- Carries the axle block of one driven wheel under the floor plate of a cleaning robot, and sets the wheel's toe within 0.15°.
- Datum: middle of the block's level top face; x outward along the axle, y forward. Millimetres.
- Floor plate: mild steel, 3 thick, underside 70 above the datum. A window opens in it behind y = -57.
- Axle block: 38 along x, 58 along y. Four M6 screws come up through it at (±11, ±20). Two 5 mm dowels stand 4 proud at (0, ±22).
- Wheel: its middle is at x = 59, 18.5 below the datum; the tyre's inner face is at x = 34, and that of the turning hub, 48 across, at x = 29.
- Load: 500 N upward at the wheel, and 15 N m about the axle.
- Splashed with water and detergent.
- 400 a year, two per robot.

The part bridges 70 mm between block and plate, and resists the twist of a wheel that stands to one side: 500 N × 59 mm = 29.5 N m.

A U folded from 4 mm S235 does this in one piece and welds to the steel plate by its two legs. The web takes half the twist toward each leg: 3 × 14,750 / (48 × 4²) = 58 MPa. At 48 mm wide it stays 10 mm clear of the tyre and 5 mm clear of the hub. The legs stand 84 mm apart over their outsides, short of the window.

Toe depends on the dowel holes. At 5.1 mm, for 5 mm dowels 44 mm apart, the play allows 0.1 / 44 rad = 0.13°. They are reamed after folding, and can also locate the part in the welding jig. The four 8 mm holes take M6 weld nuts, so nobody has to hold a spanner inside the U. Powder coat keeps the water off. The dowel holes and the nuts' threads are plugged for it: 0.08 mm of coat all round would close the holes to 4.94 mm, and the dowels would not enter.

The part in CadQuery (millimetres):

```python
"""Wheel hanger. The welding jig holds both hangers in line by their dowel holes, which then set the wheels' toe."""

import cadquery as cq

BEND_R = {0.8: 1, 1.5: 2, 2: 2.5, 3: 4, 4: 5}  # inside radius by sheet thickness
BASE_Z = 171
WHEEL_D = 165
AXLE_Z = WHEEL_D / 2
CLAMP_H = 18
CLAMP_GAP = 1
CLAMP_BOLTS = (22, 40)
DOWEL_SLIP = 5.1
DOWEL_PITCH = 44
HANGER_T, HANGER_SPAN, HANGER_W = 4, 80, 48
HANGER_Z = AXLE_Z + CLAMP_GAP / 2 + CLAMP_H
SIDES = (-1, 1)

WELD_NUTS = {5: (10, 4, 7), 6: (11, 5, 8), 8: (14, 6.5, 10.5)}  # DIN 929: across flats, high, hole in the sheet


def channel(span, height, t, width):
    """U of bent sheet that stands on z = 0, its span taken between the middles of the walls."""
    outside = (
        cq.Workplane("XY")
        .box(width, span + t, height, centered=(True, True, False))
        .edges("|X and <Z")
        .fillet(BEND_R[t] + t)
    )
    inside = (
        cq.Workplane("XY", origin=(0, 0, t))
        .box(width, span - t, height, centered=(True, True, False))
        .edges("|X and <Z")
        .fillet(BEND_R[t])
    )
    return outside.cut(inside)


CLAMP_HOLES = [(i * CLAMP_BOLTS[0] / 2, j * CLAMP_BOLTS[1] / 2) for i in SIDES for j in SIDES]
DOWEL_HOLES = [(0, k * DOWEL_PITCH / 2) for k in SIDES]

hanger = channel(HANGER_SPAN, BASE_Z - HANGER_Z, HANGER_T, HANGER_W)
for holes, d in ((CLAMP_HOLES, WELD_NUTS[6][2]), (DOWEL_HOLES, DOWEL_SLIP)):
    hanger = hanger.cut(cq.Workplane("XY").pushPoints(holes).circle(d / 2).extrude(10, both=True))

result = hanger
```
